- Floor of a dry dome that holds a motor's driver board at 6000 m, 60.5 MPa.
- Datum: the face it is screwed to. That seat has a 32 mm bore and four M5 threads on a 45 mm radius. In two of the four places the bore is full of oil at sea pressure and must be sealed.
- Dome: titanium, bore 48 with a 1.5 lead-in, 76 outside, flange 104 with 5.5 holes on the same radius. The screws pass through both parts.
- The motor's leads come up the middle through a bought sealed fitting with an M16x1.5 thread 12 long, screwed in from below. Its head needs a flat end face.
- Board: 44 across, held by two M3 screws 34 apart.
- Four a year.

Sea pressure tries to push the floor into the dome. Round the dome's bore the 8 mm flange is sheared with 60.5 × 24 / (2 × 8) = 91 MPa. Grade 2 titanium, which yields at 275 in tension, takes about 159 in shear. It also matches the dome, so the pair doesn't corrode.

All the main surfaces are round about one axis, so it is turned from bar and then drilled. A 47.9 spigot, 16 long, fills the dome's bore with 0.05 a side, so the O-ring has almost no gap to creep into. Below, a 31.9 stem, 14 long, does the same in the seat. Both grooves squeeze a 2 mm ring by about a sixth.

The M16x1.5 thread runs up the middle, and the stem's flat end seats the fitting, which the pressure pushes home. Two M3 threads, 8 deep, hold the board and stay blind.

The model, in CadQuery:

```python
"""Driver base. Closes the dry dome. Its stem is tapped M16x1.5 for the motor's leads: a feedthrough under oil, a connector in the sea."""

import cadquery as cq

DOME_BORE = 48
DOME_FLANGE = 104
DOME_SCREW_R = 45
DRIVER_BASE_T = 8
DRIVER_SPIGOT = 16
FEED_D = 32
FEED_L = 14
PITCH = {3: 0.5, 4: 0.7, 5: 0.8, 6: 1, 8: 1.25, 10: 1.5, 12: 1.75, 16: 1.5}
CLEAR = {3: 3.4, 4: 4.5, 5: 5.5, 6: 6.6, 8: 9, 10: 11, 12: 13.5}


def tap(body, spots, z, d, depth):
    """A blind thread, with its core hole three pitches deeper."""
    plane = cq.Workplane("XY", origin=(0, 0, z))
    body = body.copyWorkplane(plane).pushPoints(spots).hole(d, depth)
    return body.copyWorkplane(plane).pushPoints(spots).hole(d - PITCH[d], depth + 3 * PITCH[d])


def spin(*profile):
    """Revolves a profile of (radius, z) about Z."""
    return cq.Workplane("XZ").polyline(profile).close().revolve(360, (0, 0, 0), (0, 1, 0))


def groove(d, z, cord, squeeze=0.2):
    """Profile points, going up, of an O-ring's groove on diameter d."""
    half, root = 0.7 * cord, d / 2 - (1 - squeeze) * cord
    return [(d / 2, z - half), (root, z - half), (root, z + half), (d / 2, z + half)]


DRIVER_FLOOR = DRIVER_BASE_T + DRIVER_SPIGOT
DRIVER_SCREW = 17
DOME_SEAL_AT = DRIVER_BASE_T + DRIVER_SPIGOT / 2

stem, spigot, bore = FEED_D - 0.1, DOME_BORE - 0.1, 8
base = spin(
    (bore, -FEED_L),
    (stem / 2 - 1, -FEED_L),
    (stem / 2, 1 - FEED_L),
    *groove(stem, -8, 2),
    (stem / 2, 0),
    (DOME_FLANGE / 2, 0),
    (DOME_FLANGE / 2, DRIVER_BASE_T),
    (spigot / 2, DRIVER_BASE_T),
    *groove(spigot, DOME_SEAL_AT, 2),
    (spigot / 2, DRIVER_FLOOR - 1),
    (spigot / 2 - 1, DRIVER_FLOOR),
    (bore, DRIVER_FLOOR),
)
base = (
    base.copyWorkplane(cq.Workplane("XY", origin=(0, 0, DRIVER_BASE_T)))
    .polarArray(DOME_SCREW_R, 0, 360, 4)
    .hole(CLEAR[5], DRIVER_BASE_T)
)
base = tap(base, [(DRIVER_SCREW, 0), (-DRIVER_SCREW, 0)], DRIVER_FLOOR, 3, 8)

result = base
```
